Fifteen coils of a three-phase motor each have one end that belongs to the common star point. Design the conductor that joins all fifteen; no lead leaves from it.
- Place: a groove 1.2 wide at radius 60.5 in a moulded carrier, between ribs 4.8 high above the groove's floor.
- The wires, 0.9 thick, come from inside across the ribs, centred 7.15 above the floor. The first is 5° before the first tooth, the others follow every 24°. Each is laser-welded.
- Neighbouring coils belong to phases U, V and W in turn. Each coil carries 4.5 A continuously and 22 A at peaks.
- It is pushed into the groove endwise, along the shaft.
- Yearly need: 3,000.

Since the phases alternate, the currents of three neighbours add up to nothing. The strip only passes current from one coil to the next, about 4.5 A. A section of 1 x 3.5 carries that at 1.3 A/mm², so stiffness and welding set the size, not heat.

It is laser-cut from copper sheet, rolled and tinned. Flat, the blank is a strip 365 long with fifteen equal forks on one edge.

Each fork is 4 wide and 9.2 high, with a slot of 1 that ends at 6.7. The wire lies at the bottom of the slot, clear above the ribs, and the prongs beside it give the laser copper to melt.

The hoop is left open over 14°, between the last wire and the first. That lets it spring to the groove's radius as it goes in, and it costs nothing, since no current has to cross there.

The part in FreeCAD (millimetres):

```python
"""Star ring."""

from math import degrees, radians
import FreeCAD as App
import Part
from FreeCAD import Vector

TEETH = 15
BUS_T, BUS_H, BUS_R = 1, 3.5, {"U": 51.5, "V": 54.5, "W": 57.5, "star": 60.5}
FORK_W, FORK_SLOT, FORK_FLOOR, FORK_H, FORK_ANGLE = 4, 1, 6.7, 9.2, 5
TAB_W, TAB_H, TAB_ANGLE, TAB_TOOTH = 5, 15.5, 11.5, {"U": 9, "V": 10, "W": 11}


def half_section(*points):
    """A closed outline of (radius, z) to revolve about z."""
    corners = [Vector(x, 0, z) for x, z in points]
    return Part.Face(Part.makePolygon(corners + corners[:1]))


def ring_section(inner, outer, start, end):
    return half_section((inner, start), (outer, start), (outer, end), (inner, end))


PITCH = 360 / TEETH
TOOTH_ANGLES = [k * PITCH for k in range(TEETH)]
FORKS = {"star": [a - FORK_ANGLE for a in TOOTH_ANGLES], **{phase: [a + FORK_ANGLE for a in TOOTH_ANGLES[k::3]] for k, phase in enumerate("UVW")}}
TABS = {phase: TOOTH_ANGLES[k] + TAB_ANGLE for phase, k in TAB_TOOTH.items()}


def bus_outline(name):
    """The angle at which a bus ring starts, and its edge as (length along the strip, height), tooth by tooth."""
    fork = [(-FORK_W / 2, BUS_H), (-FORK_W / 2, FORK_H), (-FORK_SLOT / 2, FORK_H), (-FORK_SLOT / 2, FORK_FLOOR)]
    tab = [(-TAB_W / 2, BUS_H), (-TAB_W / 2, TAB_H)]
    teeth = sorted([(a, fork) for a in FORKS[name]] + [(a, tab) for phase, a in TABS.items() if phase == name])
    start = teeth[0][0] - FORK_ANGLE
    edge = [(radians(a - start) * BUS_R[name] + side * x, z) for a, half in teeth for side in (1, -1) for x, z in half[::side]]
    end = edge[-1][0] + edge[0][0]
    return start, [(0, 0), (0, BUS_H), *edge, (end, BUS_H), (end, 0)]


def sector(section, start, angle):
    """A section revolved about z from a start angle."""
    origin, axis = Vector(0, 0, 0), Vector(0, 0, 1)
    return section.rotated(origin, axis, start).revolve(origin, axis, angle)


name = "star"

r, (start, outline) = BUS_R[name], bus_outline(name)
top = max(z for a, z in outline)

# A full-height band, cut down to the outline between the teeth and in the slots
band = sector(ring_section(r - BUS_T / 2, r + BUS_T / 2, 0, top), 90 + start, degrees(outline[-1][0] / r))
gaps = []
for (a, z), (b, level) in zip(outline, outline[1:]):
    if z == level < top:
        gaps.append(sector(ring_section(r - BUS_T, r + BUS_T, z, top + 1), 90 + start + degrees(a / r), degrees((b - a) / r)))

result = band.cut(gaps)
Part.show(result)
```
